A tool carousel turns on two sealed bearings, 40 × 68 × 15 mm, and this fixed shaft carries them, sloping 35° down from an iron bracket to its free front end. With the bracket's flat seat as datum, the bracket has a 25 mm bore and four M8 screws on 40 × 23 mm that reach 11 mm past the seat; going forward, a disc with a 60 mm bore turns from 15 to 29 mm, the bearings sit at 29 to 44 mm and 103 to 118 mm (inner rings 49 mm across) with a spacer between their inner rings, a prevailing-torque M40 × 1.5 lock nut, which needs no keyway, fills 118 to 127 mm, and a cover turns at 151 mm. The carousel slides on complete, from the front; count the load as 100 kg acting 100 mm in front of the rear bearing's shoulder, plus 16 N m of bending from one-sided tools. Yearly need: 300.

The shaft stands still and the load mostly pulls the same way on the inner rings, so they may have a slip fit. I grind the seat to 39.99 mm, and the whole carousel slides on over the thread.

**Strength.** At the rear shoulder, bending is 981 N × 0.1 m + 16 = 114 N m. On 40 mm that gives 114 N m / 6,283 mm³ = 18 MPa, low for C45, so plain turned bar without hardening will do.

**Steps.** The bearing shoulder is 48 mm, so it touches only the inner ring. Behind it the shaft grows to 58 mm, which leaves 1 mm all round inside the turning disc and room for the M8 threads. A 62 mm flange then spreads the load on the bracket.

**Fixing.** A ground spigot of 24.98 mm centres the shaft, and the four threads are 13 mm deep. At the front a relief of 37.7 mm ends the M40 × 1.5 thread just under the bearing's edge, so the nut can press on the ring.

CAD program (build123d, mm):

```python
"""Support shaft. z runs along its axis to the rear: the bracket's seat is at z = 156, the free front end at z = 26."""

from build123d import *

TAP_DRILL = {5: (4.2, 0.8), 6: (5, 1), 8: (6.8, 1.25), 10: (8.5, 1.5)}  # core hole and pitch
BRIDGE_Z = 156
MAIN = (40, 49, 68, 15)
SLIP = 0.01
MAIN_BEARINGS = (38, 112)
SHAFT_END = 26
SPIGOT_D = 25
MAIN_TOP = MAIN_BEARINGS[1] + MAIN[3]
SHAFT_HOLES = [(x, y) for x in (-20, 20) for y in (-11.5, 11.5)]
SHAFT_TAP = 13
BELOW = (Align.CENTER, Align.CENTER, Align.MAX)
MAIN_R, THREAD_END = MAIN[0] / 2 - SLIP / 2, MAIN_BEARINGS[0] - 2
NUT_RELIEF = (18.85, THREAD_END, THREAD_END + 3.15)  # ends the lock nut's thread, M40 x 1.5
SUPPORT_SHAFT = [(0, SHAFT_END), (MAIN_R, SHAFT_END, 1.2), (MAIN_R, MAIN_TOP), (24, MAIN_TOP), (24, MAIN_TOP + 2), (29, MAIN_TOP + 2, 0.5), (29, 143),
                 (31, 143, 0.5), (31, BRIDGE_Z, 0.5), (SPIGOT_D / 2 - SLIP, BRIDGE_Z), (SPIGOT_D / 2 - SLIP, BRIDGE_Z + 12, 1), (0, BRIDGE_Z + 12)]


def chamfered(outline):
    """The corners of a turned outline, with its chamfers cut."""
    corners = []
    for before, (r, z, *size), after in zip([outline[-1], *outline], outline, [*outline[1:], outline[0]]):
        corners += [tuple(Vector(r, z) + (Vector(*n[:2]) - Vector(r, z)).normalized() * size[0])[:2] for n in (before, after)] if size else [(r, z)]
    return corners


def turned(outline):
    with BuildPart() as body:
        with BuildSketch(Plane.XZ):
            Polygon(*chamfered(outline))
        revolve(axis=Axis.Z)
    return body.part


def tube(outside, bore, length):
    return turned([(bore / 2, 0), (outside / 2, 0), (outside / 2, length), (bore / 2, length)])


def drill(place, spots, d, depth):
    """Holes in the piece being built, down the z of place."""
    with Locations(*[place * Pos(*spot) for spot in spots]):
        Cylinder(d / 2, depth, align=BELOW, mode=Mode.SUBTRACT)


def tap(place, spots, d, depth):
    """Blind threads, over their core holes."""
    core, pitch = TAP_DRILL[d]
    drill(place, spots, d, depth)
    drill(place, spots, core, depth + 3 * pitch)


with BuildPart() as shaft:
    add(turned(SUPPORT_SHAFT))
    add(Pos(0, 0, THREAD_END) * tube(50, 2 * NUT_RELIEF[0], NUT_RELIEF[2] - THREAD_END), mode=Mode.SUBTRACT)
    tap(Pos(0, 0, BRIDGE_Z), SHAFT_HOLES, 8, SHAFT_TAP)

result = shaft.part
```
